This part holds a tungsten needle in a moulded cartridge and carries current to it from a spring.

Heights are along the needle's axis, positive toward the point:
- Plastic bore: 2.48 mm, from −2.7 to 0.4.
- Behind the bore, a 4 mm well down to −6; in front, a 4 mm well up to 3.8.
- Spring contact: meets the rear end at −7 and pushes toward the point with 0.4 to 1 N. It slides sideways across that end whenever the cartridge is turned.
- Needle: 1 mm diameter, rear end at −2, held for good along its straight part, which ends at 2.5.
- 7 kV, 70 µA at most, with ozone around the front.
- 36,000 a year.

All the shapes are round and share one axis, so the shank is turned from bar. Brass C260 is ductile enough to crimp without cracking, and nickel plating protects the sliding end.

The 2.5 mm seat, knurled though drawn plain, presses into the bore with 0.02 mm of interference. Behind it a shoulder, 3.5 mm across and 0.8 mm thick, bears on the bottom of the rear well. The spring pushes toward the point, so the shoulder takes its force and the press fit only keeps the shank from dropping back.

A 1.8 mm post runs to −7, 1 mm beyond the well. Its rim is chamfered by 0.2 mm so that it slides onto the contact.

In front, a thin barrel with a 1.1 mm bore reaches to 2.5. The needle drops in to a depth of 4.5 mm, and the last 1.5 mm is crimped to 1.7 mm outside. That holds tungsten without solder or glue.

The model, in OpenSCAD:

```openscad
// Needle shank.

$fn = 96;

HEIGHT = 52;
SHELF_Y = 41;
SOCKET_WALL = 1.5;
SOCKET_BACK = SHELF_Y - HEIGHT;
SOCKET_FLOOR = SOCKET_BACK + SOCKET_WALL;
PAD_Z = SOCKET_FLOOR + 0.8;
LEAF_T = 0.2;
LEAF_RISE = 1.5;
FLANGE_Z = [0.4, 1.8];
SHANK_D = 2.5;
SHANK_Z = [-2.7, FLANGE_Z[0]];
PRESS = 0.02;
SHOULDER_D = 3.5;
SHOULDER_H = 0.8;
POST_D = 1.8;
// crimp barrel, ahead of the shank's seat
BARREL_D = 1.8;
BARREL_Z = 2.5;
BARREL_BORE = 1.1;
CRIMP_D = 1.7;
CRIMP_L = 1.5;
SHANK_LEAD = 0.2;
POST_Z = PAD_Z + LEAF_RISE + LEAF_T;
NEEDLE_D = 1;
NEEDLE_Z = -2;

crimped = true;

back = SHANK_Z[0];
front = SHANK_Z[1];
crimp_z = BARREL_Z - CRIMP_L;
mouth_d = crimped ? CRIMP_D : BARREL_D;
mouth_bore = crimped ? NEEDLE_D - PRESS : BARREL_BORE;

// A body of revolution about z from [radius, z] corners.
module turned(points) {
    rotate_extrude() polygon(points);
}

turned([
    // post
    [0, POST_Z],
    [POST_D / 2 - SHANK_LEAD, POST_Z],
    [POST_D / 2, POST_Z + SHANK_LEAD],
    [POST_D / 2, back - SHOULDER_H],
    // shoulder
    [SHOULDER_D / 2, back - SHOULDER_H],
    [SHOULDER_D / 2, back],
    // shank
    [SHANK_D / 2, back],
    [SHANK_D / 2, front - SHANK_LEAD],
    [SHANK_D / 2 - SHANK_LEAD, front],
    // barrel, crimped at its mouth
    [BARREL_D / 2, front],
    [BARREL_D / 2, crimp_z],
    [mouth_d / 2, crimp_z],
    [mouth_d / 2, BARREL_Z],
    // bore, down to the drill point
    [mouth_bore / 2, BARREL_Z],
    [mouth_bore / 2, crimp_z],
    [BARREL_BORE / 2, crimp_z],
    [BARREL_BORE / 2, NEEDLE_Z],
    [0, NEEDLE_Z - 0.3 * BARREL_BORE]
]);
```
